We need the lower half of a small propeller's hub, 800,000 a year. It closes the hub under two swinging blades and helps to grip the motor shaft.

Heights are from the hub's top, on the shaft's axis. The upper half ends at z −3.0. Two studs of 1.8 mm come down from it at x ±4.9 and are melted over beneath this part into heads 2.9 mm wide and 0.6 mm high. The blades' round eyes, 6 mm across, turn just above z −3.0 and need a face under them. The shaft is 1.0 mm and enters from below. The motor pod's fixed top is at z −5.2; nothing that spins may touch it.

The hub turns at up to 16,300 rpm. Each blade then pulls outward with about 12 N, shared by the two halves, and the motor gives at most 2.7 mN m.

Between the upper half and the pod there are 2.2 mm. The plate takes 1.85 of them and leaves 0.35 mm of running gap. In plan it is a slot shape, 16 × 6.2 mm, which backs both blade eyes fully.

The melted heads must not stand proud, so each sits in a well 0.7 mm deep. That leaves 1.15 mm of plate under the head. Half a blade's pull, 6 N, on 1.8 × 1.15 mm of hole wall is 2.9 MPa, which is low for PP.

PP also gives a little when pressed onto steel: the bore is 0.98 mm for the 1.0 mm shaft, with a 40° lead-in so that it starts by hand. All holes run along the axis, so a plain two-plate mould makes it.

The part in build123d (millimetres):

```python
"""Hub plate."""

import math
from build123d import *

DRAFT = 0.8
PLAY = 0.1
SIDES = (1, -1)
CUT = Mode.SUBTRACT
HUB_W = 6.2
PIN_AT = 4.9
CAP_T = 1
HUB_T = 1.85
STUD_D, STUD_PLAY, STAKE_D, STAKE_H = 1.8, 0.1, 2.9, 0.6  # each pin ends in a stud that is heat-staked under the hub plate
EYE_T = 1.8
HUB_BORE = 0.98  # pushed by hand onto the motor's 1 mm shaft, which passes through here and bottoms in the upper half
HUB_TOP = -(CAP_T + EYE_T + 2 * PLAY)


def tan(degrees):
    return math.tan(math.radians(degrees))


def peg(at, d, z0, z1, draft=DRAFT, mode=Mode.ADD, on=Plane.XY):
    """A round post of diameter d at z0, which narrows toward z1; or such a hole."""
    far = d - 2 * abs(z1 - z0) * tan(draft)
    low, high = (d, far) if z1 > z0 else (far, d)
    with Locations(on * Pos(*tuple(at)[:2], (z0 + z1) / 2)):
        if draft:
            Cone(low / 2, high / 2, abs(z1 - z0), mode=mode)
        else:
            Cylinder(d / 2, abs(z1 - z0), mode=mode)


def both(point):
    return [(side * point[0], *point[1:]) for side in SIDES]


with BuildPart() as plate:
    with BuildSketch(Plane.XY.offset(HUB_TOP)):
        SlotCenterToCenter(2 * PIN_AT, HUB_W)
    extrude(amount=-HUB_T)
    fillet(plate.edges().group_by(Axis.Z)[0], 0.4)
    for at in both((PIN_AT, 0)):
        peg(at, STUD_D + STUD_PLAY, HUB_TOP, HUB_TOP - HUB_T, 0, CUT)
        peg(at, STAKE_D + PLAY, HUB_TOP - HUB_T + STAKE_H + PLAY, HUB_TOP - HUB_T, -5, CUT)
    peg((0, 0), HUB_BORE, HUB_TOP, HUB_TOP - HUB_T, 0, CUT)
    peg((0, 0), HUB_BORE + 0.5, HUB_TOP - HUB_T, HUB_TOP - HUB_T + 0.3, 40, CUT)

result = plate.part
```
